A drone's camera sits to one side of its gimbal's roll axis and has to be balanced, or the 20 mN m roll motor works against gravity all the time. The moment left to balance is about 530 g·mm. The counterweight stands on the outer face of a 2 mm arm, 15 mm from the roll axis on the side away from the camera, and extends outward. Behind the arm is the tilt motor, 23 mm in diameter, with two M2 threads 14 mm apart and 4.5 mm deep, whose screws are to hold the counterweight too. A 5 mm lead way on the motor's axis stays open. A 4.3 g aluminium plug, 18.9 mm in diameter and 6 mm long, closes the outer end and sits 4 mm deep. 150 a year, used outdoors.

Weight counts for more the further out it sits, so this is a hollow can and not a short slug. It is milled from 6061-T6 and anodised, 23 mm across like the motor and 27 mm long.

The 4 mm floor weighs 4.2 g at 17 mm from the roll axis, and the 2 mm wall 8.1 g at 30.5 mm. With the plug at 41 mm, the sum is 71 + 247 + 176 = 494 g·mm. The remaining 36 g·mm is about 0.4 mN m, a fiftieth of what the motor gives.

The 19 mm bore takes the plug and lets a key reach the screws. Two M2 × 10 screws pass the 4 mm floor and the 2 mm arm, with 4 mm left for the motor's thread. The floor has a 5 mm centre hole for the lead way.

The model, in FreeCAD:

```python
"""Tilt can. Covers the tilt motor's lead, and is a counterweight to the camera about the roll axis."""

import FreeCAD as App
import Part
from FreeCAD import Vector

GM_D = 23
GM_HOLES = 14
CAN_L = 27
CLEAR = {2: 2.4, 3: 3.4, 4: 4.5}


def turned(*profile):
    """A solid of revolution about z from (radius, z) points."""
    points = [Vector(r, 0, z) for r, z in profile]
    face = Part.Face(Part.makePolygon(points + points[:1]))
    return face.revolve(Vector(0, 0, 0), Vector(0, 0, 1), 360)


CAN = [(2.5, 0), (GM_D / 2, 0), (GM_D / 2, CAN_L - 1), (GM_D / 2 - 1, CAN_L), (GM_D / 2 - 2, CAN_L), (GM_D / 2 - 2, 4), (2.5, 4)]

can = turned(*CAN)
for x in (-GM_HOLES / 2, GM_HOLES / 2):
    can = can.cut(Part.makeCylinder(CLEAR[2] / 2, 12, Vector(x, 0, -6)))

result = can
Part.show(result)
```
